The crosshead ties a piston rod to two toggle links, so that both jaws of a gripper move together. Origin: its middle, on the rod axis; x points to the rear, y across.

The rod's 6.98 mm stub enters from behind and ends flush in front, where it meets a stop. The rod's shoulder bears at x = 4, and a 3 mm spring pin along z crosses the stub at x = 0. The links, 6.8 mm thick with 7 mm round ends, work on fixed 4 mm m6 pins (4.008 mm at their mean size) at x = 0.2, y = ±10.5, and swing 94°. Each pushes inward with 1,092 N. The rod pulls with 330 N and pushes with 393 N.

Guide ways 28 mm wide, with floors 19 mm apart, must take the side thrust. At rest the rear face lies on the body at x = 4. After 19.7 mm of forward travel a fixed bridge stands 5.8 mm ahead of the middle. Quantity: 600 a year.

Pins pressed into thin ears, and flanks that slide, suit 42CrMo4 bought pre-hardened: it needs no heat treatment after milling, so nothing distorts. Guide flanks, pin holes and forks are cut in one holding, which keeps the pin holes within 0.02 mm of their place.

The block is 8 × 27.92 × 18.8 mm. That leaves 0.04 mm a side in the ways and 0.1 over the top and bottom. At full travel its front face is still 1.8 mm short of the bridge.

Two open forks, 7 mm wide, let the links swing. The ears beside them are 5.9 mm thick and see 1,092 / (2 × 5.9 × 4) = 23 MPa from the pins, which sit 0.015 mm tight. Corners of 1 mm radius keep the flanks from digging into the ways.

The part in build123d (millimetres):

```python
"""Crosshead."""

import math
from build123d import *

EDGE = 0.3  # lead-ins of the holes
WAY_W = 28
PIVOT_Y = 20
TAIL_Y = 1.5
FORK_W, FORK_REACH = 7, 4
LINK_L = 11
CROSS_PIN_SEAT = 3.993
OVER_CENTRE = 0.2  # with the jaws closed, the crosshead's pins stand this far behind those at the links' other ends
WAY_PLAY = 0.08
CROSS_L, CROSS_W, CROSS_H, CROSS_R, CROSS_EDGE = 8, WAY_W - WAY_PLAY, 18.8, 1, 0.1
CROSS_PIN_Y = PIVOT_Y + TAIL_Y - math.sqrt(LINK_L**2 - OVER_CENTRE**2)
STUB_D = 7
ROD_PIN_D = 3
SIDES = (1, -1)  # far, near


def mirrored(x, y):
    return [(x, s * y) for s in SIDES]


def facing(origin, normal):
    """A place on a face, its z pointing out of the metal."""
    return Plane(origin, z_dir=normal).location


def lead_in_hole(d, depth, lead=EDGE):
    CounterSinkHole(d / 2, d / 2 + lead, depth, 90)


with BuildPart() as crosshead:
    with BuildSketch():
        RectangleRounded(CROSS_L, CROSS_W, CROSS_R)
    extrude(amount=CROSS_H / 2, both=True)
    chamfer(crosshead.faces().filter_by(Plane.XY).edges(), CROSS_EDGE)
    for s in SIDES:
        with Locations(*[facing((x, y, s * CROSS_H / 2), (0, 0, s)) for x, y in mirrored(OVER_CENTRE, CROSS_PIN_Y)]):
            lead_in_hole(CROSS_PIN_SEAT, CROSS_H)
        with Locations(facing((0, 0, s * CROSS_H / 2), (0, 0, s))):
            lead_in_hole(ROD_PIN_D, CROSS_H)
    with Locations(*mirrored(0, CROSS_PIN_Y)):  # forks for the links
        Box(CROSS_L, 2 * FORK_REACH, FORK_W, mode=Mode.SUBTRACT)
    with Locations(facing((CROSS_L / 2, 0, 0), (1, 0, 0))):
        lead_in_hole(STUB_D, CROSS_L)

result = crosshead.part
```
